This lid closes the top, left side and rear of a plug-in power supply, 95 × 40 × 248 mm, and carries its fan. In mm: x from the left, y from the front, z from the underside.
- Tray: right wall 0.8 thick, outside at x 95, with M3 screws at y 150 and 228, z 34. Left lip from x 0.8 inward, tapped M3 at y 26 and 190, z 9.
- Front bridge: from y 16.5 back its tongue, top at z 39.2, lies under the lid; it is tapped M3 at x 83, y 21.5.
- Parts inside the left wall: M3 threads at y 7.8, z 32.5 and y 9.3, z 8.5; a 2.5 peg at y 4, z 5.2.
- Fan 40 × 40 × 28, centre x 21.3, z 20; 4 mm screws on a 32 square.
- Card edge through the rear: x 44.5 to 89.5, top z 5.9; 2.5 air above it left of x 57.8.
- Latch inside the right wall: to y 75, z 34.3.
- Slot for the bay's pin, right rear corner: z 10 to 14.
- Openings 5 wide at most; screw heads flush on top and sides.
- 60,000 a year.

Galvanised steel, 0.8 mm, from a progressive die suits the volume and needs no finish. The fan is as high as the case, so the top is cut away over it, with 0.5 mm of play, and the left wall stops at z 34 there. That cut removes the bend that would hold the rear wall behind the fan. A tab of the left wall therefore laps the rear wall under the lower left fan screw.

The fan guard has 3.6 mm arc slots round a solid disc in front of the hub. The rear wall is cut 2.5 mm above the card edge on its left part and 1 mm above the rest.

A skirt inside the tray's right wall carries two drawn M3 collars, 1.8 mm of thread each. It reaches down to z 30, but only to 35.5 ahead of y 78, to clear the latch. Countersinks are 120°: a 5.5 mm head then sinks 0.7 mm and stays within the sheet, which a 90° head would not.

The part in FreeCAD (millimetres):

```python
"""Cover. Top, left wall, right skirt, and the rear wall that carries the fan."""

import math
import FreeCAD as App
import Part
from FreeCAD import Vector

W, L, H = 95, 248, 40
T, R = 0.8, 0.8  # sheet and its inside bend radius
BEND, MID = T + R, T / 2
RELIEF = 0.6  # a cut-out runs this far past a bend
GAP = 0.2  # added to the diameters of the fan screw holes and the peg hole
WALL_FRONT = 1  # the left wall begins this far behind the case's front
SEAM = 16.5
SKIRT_START, SKIRT_LOW, SKIRT_HIGH = 78, 30, 35.5  # right skirt of the cover, cut short over the latch
SCREW_SINK = (5.5, 3.5, 120)
COLLAR_H = 1
TOP_SCREW = (83, 21.5)
SEAM_NOTCH_X, SEAM_NOTCH = 72, (9, 0.5)  # where the cover is cut from its strip
UPPER_SCREW, LOWER_SCREW = (7.8, 32.5), (9.3, 8.5)  # y, z
LIP_SCREWS = [(26, 9), (190, 9)]  # y, z
SKIRT_SCREWS = [(150, 34), (228, 34)]  # y, z; the rear screw's tip stands clear of the leads of a circuit board inside
BAY_KEY_ZS = (10, 14)
PEG_Y = 4
PEG_Z = 5.2
PEG_D = 2.5
FAN = 40
FAN_T = 28
FAN_PITCH = 32
FAN_SCREW_D = 4
FAN_PLAY = 0.5
FAN_X, FAN_Y = T + FAN_PLAY + FAN / 2, L - T - FAN_T
FAN_HOLES = [(FAN_X + i * FAN_PITCH / 2, H / 2 + k * FAN_PITCH / 2) for i in (-1, 1) for k in (-1, 1)]
NOTCH_X, NOTCH_Y, NOTCH_Z = FAN_X + FAN / 2 + FAN_PLAY, FAN_Y - FAN_PLAY, 34
GUARD_RADII, GUARD_SLOT = (12.3, 16.9), 3.6
TIE_Y, TIE_W, TIE_H = L + 0.05, 9, 8  # a tab of the left wall laps the rear wall under one fan screw
PCB_T = 1.6
PCB_Z = 4.3
DECK = PCB_Z + PCB_T
TONGUE_LEFT = 44.5
TONGUE_RIGHT = 89.5
FINGER_PITCH, FINGERS, KEY_WAY, KEY_W = 2.54, 17, 4, 2
FINGER_XS = [(TONGUE_LEFT + TONGUE_RIGHT) / 2 + FINGER_PITCH * (k - FINGERS // 2) for k in range(FINGERS)]
KEY_X = FINGER_XS[KEY_WAY]
POE_GAP = 2.5  # air for 1500 V between the floating 54 V fingers and the earthed rear wall


def block(xs, ys, zs):
    """A box between two values on each axis."""
    size = [max(v) - min(v) for v in (xs, ys, zs)]
    return Part.makeBox(*size, Vector(min(xs), min(ys), min(zs)))


def bent(box, bends, radius):
    """Rounds the edges of a box that lie farthest out in the given directions."""
    edges = [max(box.Edges, key=lambda e: e.CenterOfMass.dot(Vector(*d))) for d in bends]
    return box.makeFillet(radius, edges)


def folded(outside, inside, bends):
    """Sheet between an outside and an inside block, bent at the selected edges."""
    return bent(outside, bends, BEND).cut(bent(inside, bends, R))


def round_corners(sheet, points, radius):
    """Rounds the outline at the short edges centred on the points."""
    edges = [min(sheet.Edges, key=lambda e: e.CenterOfMass.distanceToPoint(Vector(*p))) for p in points]
    return sheet.makeFillet(radius, edges)


def polar(r, angle):
    return Vector(r * math.cos(angle), 0, r * math.sin(angle))


shoulder, rear_bend, right_bend = H - BEND - RELIEF, L - BEND - RELIEF, W - T - BEND - RELIEF

# top, left wall and right skirt
cover = folded(
    block((0, W - T), (SEAM, rear_bend), (0, H)),
    block((T, W - 2 * T), (SEAM, rear_bend), (0, H - T)),
    [(-1, 0, 1), (1, 0, 1)],
)
cover = (
    cover.cut(block((W - 2 * T, W), (SEAM, rear_bend), (0, SKIRT_LOW)))
    .fuse(block((0, T), (WALL_FRONT, rear_bend), (0, shoulder)))
    .removeSplitter()
    .cut(block((SEAM_NOTCH_X - SEAM_NOTCH[0] / 2, SEAM_NOTCH_X + SEAM_NOTCH[0] / 2), (SEAM, SEAM + SEAM_NOTCH[1]), (H - T, H)))
    .cut(block((0, NOTCH_X), (NOTCH_Y, L), (NOTCH_Z, H)))
    .cut(block((W - 2 * T, W), (0, SKIRT_START), (0, SKIRT_HIGH)))
)

# rear wall
rear = folded(
    block((NOTCH_X, right_bend), (NOTCH_Y, L), (0, H)),
    block((NOTCH_X, right_bend), (NOTCH_Y, L - T), (0, H - T)),
    [(0, 1, 1)],
)
cover = (
    cover.fuse(rear)
    .fuse(block((BEND, W), (L - T, L), (0, shoulder)))
    .fuse(block((BEND, NOTCH_X - 1), (L - T, L), (0, H - MID)))
    .removeSplitter()
    .cut(block((TONGUE_LEFT - 1, TONGUE_RIGHT + 1), (L - T, L), (0, DECK + 1)))
    .cut(block((TONGUE_LEFT - 1, KEY_X + KEY_W / 2), (L - T, L), (0, DECK + POE_GAP)))
    .cut(block((W - 3, W), (L - T, L), BAY_KEY_ZS))
)

# tab of the left wall
tie = folded(
    block((0, TIE_W), (NOTCH_Y, TIE_Y + T), (0, TIE_H)),
    block((T, TIE_W), (NOTCH_Y, TIE_Y), (0, TIE_H)),
    [(-1, 1, 0)],
)
cover = cover.fuse(tie).removeSplitter()

cover = round_corners(
    cover,
    [
        (MID, WALL_FRONT, 0),
        (MID, WALL_FRONT, shoulder),
        (MID, rear_bend, NOTCH_Z),
        (W, L - MID, 0),
        (W, L - MID, shoulder),
        (TIE_W, TIE_Y + MID, 0),
        (TIE_W, TIE_Y + MID, TIE_H),
    ],
    1,
)

# fan guard
for r in GUARD_RADII:
    spoke = (GUARD_SLOT + 1.6) / r
    inner, outer = r - GUARD_SLOT / 2, r + GUARD_SLOT / 2
    for middle in (0, math.pi / 2, math.pi, 3 * math.pi / 2):
        start = middle - math.pi / 4 + spoke / 2
        end = middle + math.pi / 4 - spoke / 2
        end_tip = polar(r, end) + polar(GUARD_SLOT / 2, end + math.pi / 2)
        start_tip = polar(r, start) + polar(GUARD_SLOT / 2, start - math.pi / 2)
        outline = Part.Wire([
            Part.Arc(polar(outer, start), polar(outer, middle), polar(outer, end)).toShape(),
            Part.Arc(polar(outer, end), end_tip, polar(inner, end)).toShape(),
            Part.Arc(polar(inner, end), polar(inner, middle), polar(inner, start)).toShape(),
            Part.Arc(polar(inner, start), start_tip, polar(outer, start)).toShape(),
        ])
        slot = Part.Face(outline).extrude(Vector(0, -T, 0))
        slot.translate(Vector(FAN_X, L, H / 2))
        cover = cover.cut(slot)

for x, z in FAN_HOLES:
    cover = cover.cut(Part.makeCylinder((FAN_SCREW_D + GAP) / 2, 3 * T, Vector(x, TIE_Y + T, z), Vector(0, -1, 0)))

# countersunk screws in the top and the left wall, and the peg hole
sink_d, screw_d, sink_angle = SCREW_SINK
sink_h = sink_d / 2 / math.tan(math.radians(sink_angle / 2))
screws = [(Vector(*TOP_SCREW, H), Vector(0, 0, -1))]
screws += [(Vector(0, y, z), Vector(1, 0, 0)) for y, z in [UPPER_SCREW, LOWER_SCREW, *LIP_SCREWS]]
for point, direction in screws:
    hole = Part.makeCylinder(screw_d / 2, T, point, direction)
    sink = Part.makeCone(sink_d / 2, 0, sink_h, point, direction)
    cover = cover.cut(hole.fuse(sink))
cover = cover.cut(Part.makeCylinder((PEG_D + GAP) / 2, T, Vector(0, PEG_Y, PEG_Z), Vector(1, 0, 0)))

# collars inside the right skirt
for y, z in SKIRT_SCREWS:
    tip = Vector(W - 2 * T - COLLAR_H, y, z)
    cover = cover.fuse(Part.makeCylinder((3 + T) / 2, COLLAR_H, tip, Vector(1, 0, 0)))
    cover = cover.cut(Part.makeCylinder(3 / 2, COLLAR_H + 2 * T, tip, Vector(1, 0, 0)))

result = cover.removeSplitter()
Part.show(result)
```
